A 3 kg battery, 170 mm long, 120 mm wide and 76 mm high, lies on 5 mm foam in the bay of a robot base and has to stay put over 10 mm sills and when two people carry the base tilted; we build 300 a year. From the middle of the pack, M5 studs rise from the bay's floor at 99 mm fore and aft on the centre line, the pack's webbing handles start 30 mm to either side, and the plugs at its ends start 36 mm to the side. Foam ribs on the bay's walls stop the pack sideways, with 0.5 mm of play on either side. Another 5 mm foam pad goes on top, the hatch closes 102 mm above the bay's floor, and a dealer must be able to free the pack from above with one spanner.

What holds the pack is a bridge over its length, 40 mm wide, so it passes between the handles and the plugs. I make it from 1.5 mm DC01, laser cut and bent four times, then zinc plated.

The uprights stand 172 mm apart inside. They leave 1 mm at each end of the pack, so they also stop it from sliding fore and aft.

The top's underside is 84.5 mm above the bay's floor. Pack and two pads make 86 mm, so tightening the nuts squeezes the foam by 1.5 mm in all. That takes up the scatter in the pack's height and keeps it from rattling.

Each foot is 22 mm long with a 6 mm hole for its M5 stud. The extra play lets the strap drop on even when four bends have added up their errors. Two nuts free the battery.

The part in OpenSCAD (millimetres):

```openscad
// Battery strap. x = 0 is the middle of the pack; z = 0 lies 36.5 mm below the bay's floor, on which the feet stand.

$fn = 96;

SIDES = [1, -1];  // left, right
SHEET = 1.5;
BEND_R = 2;
CLEAR_5 = 5.5;
BELLY_Z = 35;
BAY_Z = BELLY_Z + SHEET;
PACK_L = 170;
PACK_H = 76;
PAD_W = 40;
PAD_T = 5;
PAD_SQUEEZE = 1.5;
PACK_Z = BAY_Z + PAD_T;
STRAP_X = PACK_L / 2 + 1;
STRAP_FOOT = 22;
STRAP_STUD = 13;
STRAP_Z = PACK_Z + PACK_H + PAD_T - PAD_SQUEEZE;
MARGIN = 10;  // spare material around the section, trimmed off

// The space under the strap, with its bends rounded.
module underside() {
    width = 2 * (STRAP_X + STRAP_FOOT + MARGIN);
    offset(r = BEND_R) offset(delta = -BEND_R)
        offset(r = -(BEND_R + SHEET)) offset(delta = BEND_R + SHEET)
            union() {
                translate([-STRAP_X, BAY_Z - MARGIN])
                    square([2 * STRAP_X, STRAP_Z - BAY_Z + MARGIN]);
                translate([-width / 2, BAY_Z - MARGIN])
                    square([width, MARGIN]);
            }
}

// The section of the bent sheet, which lies on the underside.
module strip() {
    length = 2 * (STRAP_X + STRAP_FOOT);
    intersection() {
        difference() {
            offset(r = SHEET) underside();
            underside();
        }
        translate([-length / 2, BAY_Z - MARGIN / 2])
            square([length, STRAP_Z - BAY_Z + MARGIN]);
    }
}

module holes(d, reach = 8) {
    for (e = SIDES)
        translate([e * (STRAP_X + STRAP_STUD), 0, BELLY_Z])
            cylinder(d = d, h = 2 * reach, center = true);
}

difference() {
    rotate([90, 0, 0])
        linear_extrude(height = PAD_W, center = true)
            strip();
    holes(CLEAR_5 + 0.5);
}
```
